Holds the speed-control gears of a small music movement. Datum: the worm's upright axis, and the base plate at z = 0; x right, y back.

- Plate: 1.8 mm pegs, 1.7 mm high, at (−1.7, −5.6) and (10.5, 0); M2 hole at (8.9, −3.7).
- Worm: 1.6 mm across, footed in the plate. It comes in from behind with its rotor on. Its top runs in a cup 12.4 mm across, which hangs from a 1.8 mm stub below z 17.8.
- Worm wheel: 1.2 mm axle along x at y 4.98, z 4.95; teeth at x 0.
- Intermediate gear: 1.2 mm axle along x at y 10.74, z 8.12; its wheel, 11.5 mm across, spans x 11.5 to 12.35. A drum gear meshes with it up to x 14.25.
- Behind stands a spring housing with its axis at (1.1, 20.9), 9.2 mm to its nearest flats.
- A window lies at z 21.4.
- Forces: under 3 N. Visible, indoors. 100,000 a year.

Three axes must keep their distances, so one piece carries both gears and the worm's top: 0.8 mm DC01 steel from a progressive die, plated for looks.

The base sits on the two pegs with 0.05 mm of play, and one screw holds it. At the front an upright narrows to an 8 mm neck and bends back into a 13 mm disc, whose 1.9 mm hole takes the cup's stub. A 2 mm slot, open at the back, lets the worm slide in.

A side wall at x 14.9 holds the right pivots of both gears. Their left pivots run in two narrow tabs, at x −2.6 for the worm wheel and 9.2 for the intermediate gear. All these holes are 1.3 mm, for 1.2 mm axles.

Axles cannot enter holes in fixed walls that face each other. The side therefore leaves the die splayed by 35° and is closed once the gears are in. Reliefs of 0.4 mm beside the side and the tabs keep the bends from tearing.

CAD program (CadQuery, mm):

```python
"""Governor bracket. The worm's axis, the brief's datum, stands at x 11.5, y 10.5 here; z is the same."""

import math
import cadquery as cq

ARBOR = cq.Vector(12.6, 31.4)
STUD_PLAY = 0.1
DRUM = cq.Vector(ARBOR.y, 9.9)  # y and z of the axis
WORM = cq.Vector(11.5, 10.5)
BRACKET_T, BRACKET_BEND, BRACKET_H, BRACKET_Y = 0.8, 0.5, 18.6, 0.8
UPRIGHT_X, NECK_W, DISC_D, TAB_R, RELIEF = (6.6, 18.6), 8, 13, 1.6, 0.4
WHEEL_TAB_X, IDLER_TAB_X, SIDE_X = 8.9, 20.7, 26.4  # left faces
BASE_CORNER_Y, NOTCH_Y = 6.4, 12.8
BRACKET_SCREW = (20.4, 6.8)
BRACKET_HOLE_D = 2.4
PEGS = [(9.8, 4.9), (22, 10.5)]
PEG_D = 1.8
PEG_PLAY = 0.05
PIVOT_HOLE = 1.3
WORM_SLOT = 2
WORM_PITCH_D = 0.85
STUB_D = 1.8
DRUM_GEAR, IDLER_PINION = (0.375, 46, 0, 0.95, 0.1), (0.375, 8, 0.5, 0.8, 0)
IDLER_WHEEL, WHEEL_PINION = (0.28, 40, -0.5, 1, 0.07), (0.28, 7, 0.5, 0.8, 0)
WORM_WHEEL = (0.35, 26, -0.1, 0.45, 0.06)
WHEEL = cq.Vector(WORM.y + (WORM_PITCH_D + WORM_WHEEL[0] * WORM_WHEEL[1]) / 2, 4.95)  # y and z of the axis
ELBOW = BRACKET_BEND + BRACKET_T


def centres(a, b):
    """Centre distance of two spur gears."""
    return a[0] * ((a[1] + b[1]) / 2 + a[2] + b[2])


def bearing(a, b):
    """Direction from a to b, in degrees."""
    return math.degrees(math.atan2(b.y - a.y, b.x - a.x))


def ray(r, angle):
    return cq.Vector(r * math.cos(math.radians(angle)), r * math.sin(math.radians(angle)))


def idler_axis():
    """y and z at which the intermediate gear meshes with both neighbours."""
    near, far, span = centres(IDLER_WHEEL, WHEEL_PINION), centres(DRUM_GEAR, IDLER_PINION), (DRUM - WHEEL).Length
    angle = math.degrees(math.acos((near**2 + span**2 - far**2) / (2 * near * span)))
    return WHEEL + ray(near, bearing(WHEEL, DRUM) + angle)


IDLER = idler_axis()

FOLDS = [[(x, BRACKET_Y + ELBOW) for x in UPRIGHT_X],
         [(SIDE_X - BRACKET_BEND, y) for y in (NOTCH_Y, IDLER.x + TAB_R)],
         [(IDLER_TAB_X + ELBOW, IDLER.x + side * TAB_R) for side in (1, -1)],
         [(WHEEL_TAB_X - BRACKET_BEND, WHEEL.x + side * TAB_R) for side in (-1, 1)]]


def elbow(a, b, z, way=1, angle=90):
    """The bend that turns the sheet's edge from a to b up (or down); z is the sheet's underside."""
    along = cq.Vector(*b) - cq.Vector(*a)
    plane = cq.Plane(origin=(*a, z), xDir=along, normal=along.cross(cq.Vector(0, 0, 1)))
    height = ELBOW if way > 0 else -BRACKET_BEND
    return (
        cq.Workplane(plane)
        .rect(along.Length, BRACKET_T, centered=False)
        .revolve(angle, (0, height), (-way, height))
    )


def tab(axis, x):
    """An upright tab with a pivot hole; x is its left face."""
    return (
        cq.Workplane("YZ", origin=(x, 0, 0))
        .moveTo(axis.x - TAB_R, ELBOW)
        .lineTo(axis.x + TAB_R, ELBOW)
        .lineTo(axis.x + TAB_R, axis.y)
        .threePointArc((axis.x, axis.y + TAB_R), (axis.x - TAB_R, axis.y))
        .close()
        .extrude(BRACKET_T)
        .moveTo(axis.x, axis.y)
        .circle(PIVOT_HOLE / 2)
        .cutBlind(BRACKET_T)
    )


front, side, idler, wheel = FOLDS
right, rear, left = side[0][0] - RELIEF, idler[1][0] + RELIEF, wheel[0][0] - RELIEF
neck = WORM.x - NECK_W / 2, WORM.x + NECK_W / 2
under = BRACKET_H - BRACKET_T

base = (
    cq.Workplane("XY")
    .polyline([*front, (right, BASE_CORNER_Y), (right, NOTCH_Y), *side, *idler, (rear, idler[1][1]), (rear, NOTCH_Y),
               (left, NOTCH_Y), (left, wheel[0][1]), *wheel, (UPRIGHT_X[0], wheel[1][1])])
    .close()
    .extrude(BRACKET_T)
    # the worm comes in here, with its rotor on
    .moveTo(WORM.x, NOTCH_Y)
    .slot2D(2 * (NOTCH_Y - WORM.y) + WORM_SLOT, WORM_SLOT, 90)
    .cutBlind(BRACKET_T)
    .pushPoints([BRACKET_SCREW])
    .circle(BRACKET_HOLE_D / 2)
    .cutBlind(BRACKET_T)
    .pushPoints(PEGS)
    .circle((PEG_D + PEG_PLAY) / 2)
    .cutBlind(BRACKET_T)
)

top = (
    cq.Workplane("XY", origin=(0, 0, under))
    .moveTo(neck[0], BRACKET_Y + ELBOW)
    .lineTo(neck[1], BRACKET_Y + ELBOW)
    .lineTo(neck[1], WORM.y)
    .lineTo(neck[0], WORM.y)
    .close()
    .extrude(BRACKET_T)
    .moveTo(WORM.x, WORM.y)
    .circle(DISC_D / 2)
    .extrude(BRACKET_T)
    .moveTo(WORM.x, WORM.y)
    .circle((STUB_D + STUD_PLAY) / 2)
    .cutBlind(BRACKET_T)
)

upright = (
    cq.Workplane("XZ", origin=(0, BRACKET_Y, 0))
    .polyline([(UPRIGHT_X[0], ELBOW), (UPRIGHT_X[1], ELBOW),
               (neck[1], BRACKET_H - ELBOW), (neck[0], BRACKET_H - ELBOW)])
    .close()
    .extrude(-BRACKET_T)
)

wall = (
    cq.Workplane("YZ", origin=(SIDE_X, 0, 0))
    .moveTo(NOTCH_Y, ELBOW)
    .lineTo(IDLER.x + TAB_R, ELBOW)
    .lineTo(IDLER.x + TAB_R, IDLER.y)
    .threePointArc((IDLER + ray(TAB_R, 67.5)).toTuple()[:2], (IDLER + ray(TAB_R, 135)).toTuple()[:2])
    .lineTo(NOTCH_Y, WHEEL.y + 0.6)
    .close()
    .extrude(BRACKET_T)
    .pushPoints([(IDLER.x, IDLER.y), (WHEEL.x, WHEEL.y)])
    .circle(PIVOT_HOLE / 2)
    .cutBlind(BRACKET_T)
)

bracket = base
for a, b in FOLDS:
    bracket = bracket.union(elbow(a, b, 0))
bracket = (
    bracket.union(upright)
    .union(elbow(*[(x, BRACKET_Y + ELBOW) for x in neck], under, -1))
    .union(top)
    .union(wall)
    .union(tab(IDLER, IDLER_TAB_X))
    .union(tab(WHEEL, WHEEL_TAB_X))
)

result = bracket
```
